In the welded stand of an embroidery machine, a horizontal tube 100 mm wide reaches forward to carry the table. We need the post under its root.

Heights are from the floor, depths forward from the front face of the main bed tube.
- Below: the flat top of a sill at 315 mm, from 30 mm behind the datum to 100 mm in front.
- Above: the underside of the table-carrying tube at 695 mm, flat over the middle 80 mm of its width; its edges are rounded to 10 mm.
- Behind: the bed tube's flat face, from 661 mm upward.
- In front: a sloping brace leaves 125 mm free at the foot.

A person leaning on the table's edge with 500 N, 760 mm out, presses about 7.6 kN into the post if the brace is ignored. All joints are welded, and the stand is painted as a whole. Indoor use. 240 a year.

The post is a plain strut between two flat faces, so a straight-sawn length of square tube does it: 695 − 315 = 380 mm, in S235, which welds to the rest of the stand without special care.

I choose 100 × 100 mm. The width matches the tube above, so the side faces line up. Under that tube's rounded edges the post's side walls stop short of it, by 2 mm at their inner face and 10 mm at their outer face, and the welder fills these two grooves. The front and rear walls bear on the flat 80 mm; alone they have 640 mm² there, which 7.6 kN loads to 12 MPa. The depth lets the post touch the bed tube behind, still stand wholly on the sill, and stay 25 mm clear of the brace at the foot. The top 34 mm of its rear face can then be welded to the bed as well.

The wall is 4 mm. The section has about 1,500 mm² of steel, so 7.6 kN gives 5 MPa, and at 380 mm long buckling is no concern. Strength would allow less; the size is set by the faces it joins. It has no holes, and both ends are closed by their neighbours and the welds.

The model, in FreeCAD:

```python
"""Outrigger post, under the table-carrying tube.

The origin is the middle of its foot: 315 above the floor, and 50 in front of the bed tube's face. z points up."""

import FreeCAD as App
import Part
from FreeCAD import Vector

SILL_TOP = 315
OUTRIGGER_Z = 720


def block(x0, x1, y0, y1, z0, z1, r):
    box = Part.makeBox(x1 - x0, y1 - y0, z1 - z0, Vector(x0, y0, z0))
    upright = [e for e in box.Edges if e.BoundBox.ZLength > 1]
    return box.makeFillet(r, upright)


def hollow(w, h, wall, length):
    """Rectangular steel tube (EN 10219) along z."""
    outer = block(-w / 2, w / 2, -h / 2, h / 2, 0, length, r=2 * wall)
    inner = block(wall - w / 2, w / 2 - wall, wall - h / 2, h / 2 - wall, 0, length, r=wall)
    return outer.cut(inner)


result = hollow(100, 100, 4, OUTRIGGER_Z - 25 - SILL_TOP)
Part.show(result)
```
